To roll an exercise machine away on its front wheels, one person lifts the rear end by hand, with about 490 N. The rear end is a steel cross-tube, 100 mm deep and 40 mm high, with 4 mm walls and 8 mm corner radii; its underside is 25 mm above the floor. Its top has two M5 threads, 200 mm apart and 11 mm in from the rear face. Design what the hand takes hold of, behind the tube. It must be comfortable under that load, and sweat and floor cleaning must not harm it. We build 2,000 machines a year.

The hand pulls up behind the tube while the screws hold in front of its rear face, so the handle tries to tip about its front edge. That edge sets the screw load. I let a lip reach 30 mm over the tube's top. With the middle of the bar 47 mm behind the face, the two screws share 490 x 77/19 = 2 kN, or 1 kN each.

Glass-filled nylon, PA6-GF30, takes this and does not rust. It is injection moulded as a hollow shape with 3 mm walls, thicker only round the bar and under the screws, and 1.5 degrees of draft.

The handle is 260 mm wide and stands out 62 mm. The opening for the fingers is 180 x 30 mm at the top, and the underside is cut away so that they can close round the bar. The top edges are rounded to 7 mm for the palm. With a bar open below, the fingers would pull on the bare edges of two 3 mm walls. Over a hand 85 mm wide that is 490/(2 x 3 x 85) = 1 MPa, which cuts into them. So the bar is closed underneath by a face 138 mm long and 30 mm wide, with its lower edges rounded to 6 mm. The pressure falls to 490/(30 x 85) = 0.2 MPa, and 46 mm stay free between the bar and the floor.

The mould's core cannot reach into a closed bar, and solid nylon 30 mm thick would sink and form voids as it cools. So the bar is hollowed by gas injection, as is common for handles: nitrogen drives out the soft middle of the melt and leaves walls of about 5 mm. The gas needle enters through the wall at one end of the bar, from the hollow of the leg, where its hole does not show. The moulder must have the equipment for this.

Each screw sits in a pocket at the root of a leg, on a floor 4 mm thick. Three 2.8 mm ribs run through each boss and lead its load into the walls.

CAD program (FreeCAD, mm):

```python
"""Lifting handle. Origin: the middle of the cross-tube's rear face, level with the tube's underside; Y points forward, Z up."""

from math import radians, sin, tan
import FreeCAD as App
import Part
from FreeCAD import Vector

BASE_H = 40
BASE_R = 8
LIFT_W, LIFT_OUT, LIFT_LIP, LIFT_TOP = 260, 62, 30, 56
LIFT_SCREW, LIFT_FLOOR, LIFT_RIB, LIFT_FAN = (100, 11), 4, (150, 2.8, 26), (35, 90, 135)  # a screw at the root of each leg, and the ribs through its boss
LIFT_BAR, LIFT_BELLY = (140, 130), 21  # lengths of the closed bar and of the gas hollow in it; height of its underside


def outline(corners, inset=0, z=0):
    """A polygon of (x, y, corner radius)."""
    points = [Vector(x, y, z) for x, y, r in corners]
    bends = []
    for i, (x, y, r) in enumerate(corners):
        back = (points[i - 1] - points[i]).normalize()
        ahead = (points[(i + 1) % len(points)] - points[i]).normalize()
        inward = (back + ahead).normalize()
        half = back.getAngle(ahead) / 2
        corner = points[i] + inward * (inset / sin(half))
        r = max(r - inset, 0)
        reach = r / tan(half)
        bends.append((corner + back * reach, corner + inward * (r / sin(half) - r), corner + ahead * reach, r))
    edges = []
    for i, (start, middle, end, r) in enumerate(bends):
        edges.append(Part.LineSegment(bends[i - 1][2], start).toShape())
        if r:
            edges.append(Part.Arc(start, middle, end).toShape())
    return Part.Wire(edges)


def peg(at, z0, z1, d, draft=1):
    """A boss or pocket of diameter d at z0 that widens toward z1."""
    h = z1 - z0
    return Part.makeCone(d / 2, d / 2 + h * tan(radians(draft)), h, Vector(*at, z0), Vector(0, 0, 1))


def downward(x, y, length, width, depth, draft, angle=0):
    """A rectangular block from the top down, narrowing with depth."""
    a, b = length / 2, width / 2
    corners = [(-a, -b, 0), (a, -b, 0), (a, b, 0), (-a, b, 0)]
    block = Part.makeLoft([outline(corners), outline(corners, depth * tan(radians(draft)), -depth)], True, True)
    block.Placement = App.Placement(Vector(x, y, LIFT_TOP), App.Rotation(Vector(0, 0, 1), angle))
    return block


def slot_wire(length, width, y, z):
    r = width / 2
    x = length / 2 - r
    return Part.Wire([
        Part.LineSegment(Vector(-x, y - r, z), Vector(x, y - r, z)).toShape(),
        Part.Arc(Vector(x, y - r, z), Vector(x + r, y, z), Vector(x, y + r, z)).toShape(),
        Part.LineSegment(Vector(x, y + r, z), Vector(-x, y + r, z)).toShape(),
        Part.Arc(Vector(-x, y + r, z), Vector(-x - r, y, z), Vector(-x, y - r, z)).toShape(),
    ])


def along_x(corners, reach):
    """A prism of a (y, z, corner radius) outline, from -reach to reach."""
    face = Part.Face(outline(corners))
    face.Placement = App.Placement(Vector(-reach, 0, 0), App.Rotation(Vector(1, 1, 1), 120))
    return face.extrude(Vector(2 * reach, 0, 0))


def along_y(corners, reach):
    """A prism of an (x, z, corner radius) outline, from -reach to reach."""
    face = Part.Face(outline(corners))
    face.Placement = App.Placement(Vector(0, -reach, 0), App.Rotation(Vector(1, 0, 0), 90))
    return face.extrude(Vector(0, 2 * reach, 0))


SIDES = (-1, 1)


def lifting_body(inset):
    w = LIFT_W / 2
    profile = [(w, 0, 10), (w - 25, LIFT_LIP, 12), (25 - w, LIFT_LIP, 12), (-w, 0, 10), (25 - w, -LIFT_OUT, 25), (w - 25, -LIFT_OUT, 25)]
    h = LIFT_TOP - inset
    body = Part.makeLoft([outline(profile, inset), outline(profile, inset + h * tan(radians(1.5)), h)], True, True)
    length, width = 180 + 2 * inset, 30 + 2 * inset
    narrowing = 2 * LIFT_TOP * tan(radians(1.5))
    slot = Part.makeLoft(
        [slot_wire(length, width, -17, LIFT_TOP), slot_wire(length - narrowing, width - narrowing, -17, 0)], True, True
    )
    body = body.cut(slot).removeSplitter()
    top = max(body.Faces, key=lambda f: f.CenterOfMass.z)
    body = body.makeFillet(7 - inset, top.Edges)
    for s in SIDES:
        body = body.cut(peg((s * LIFT_SCREW[0], LIFT_SCREW[1]), BASE_H + LIFT_FLOOR * (1 - inset / 3), LIFT_TOP, 10.5 + 2 * inset))
    return body


def lifting_notches():
    """Room for the stabiliser (the cross-tube), and for the fingers under the bar."""
    stabiliser = along_x(
        [(-0.5, 0, 0), (LIFT_LIP + 5, 0, 0), (LIFT_LIP + 5, BASE_H, 0), (0, BASE_H, BASE_R - 1)],
        LIFT_W / 2 + 5,
    )
    ramp = along_x(
        [(-8, 0, 0), (0.6 - LIFT_OUT, 30.8, 6), (0.6 - LIFT_OUT, 45, 0), (-LIFT_OUT - 5, 45, 0), (-LIFT_OUT - 5, 0, 0)],
        LIFT_W / 2 + 5,
    )
    fingers = along_y([(-102, 0, 0), (102, 0, 0), (80, 26, 20), (-80, 26, 20)], LIFT_OUT + 5)
    belly = along_x(  # the rounded underside of the bar, which the fingers pull on
        [(-30.9, LIFT_BELLY, 6), (-30.9, 40, 0), (-70, 40, 0), (-70, 33.5, 0), (-43, LIFT_BELLY, 20)],
        LIFT_W / 2 + 5,
    )
    return stabiliser.fuse(ramp).fuse(fingers.cut(belly)).removeSplitter()


core = lifting_body(3)
for s in SIDES:
    for angle in LIFT_FAN:
        rib = downward(s * LIFT_SCREW[0], LIFT_SCREW[1], *LIFT_RIB, 0.6, s * angle)
        core = core.cut(rib).removeSplitter()
core = core.makeFillet(1, [e for e in core.Edges if e.BoundBox.ZMax > BASE_H + 1])  # roots of the ribs and bosses
core = core.cut(downward(0, -45, LIFT_BAR[0], 50, LIFT_TOP, 1.5))  # the core stays out of the bar

gas = along_x(  # the closed hollow that gas injection leaves in the bar, roughly
    [(-36, 24.5, 4), (-36, 51.5, 5), (-56.5, 51.5, 5), (-56.5, 32.5, 5)],
    LIFT_BAR[1] / 2,
)

result = lifting_body(0).cut(core).cut(lifting_notches())
for s in SIDES:
    screw = Part.makeCylinder(5.5 / 2, LIFT_TOP, Vector(s * LIFT_SCREW[0], LIFT_SCREW[1], 0))
    result = result.cut(screw)
result = result.removeSplitter().cut(gas)
Part.show(result)
```
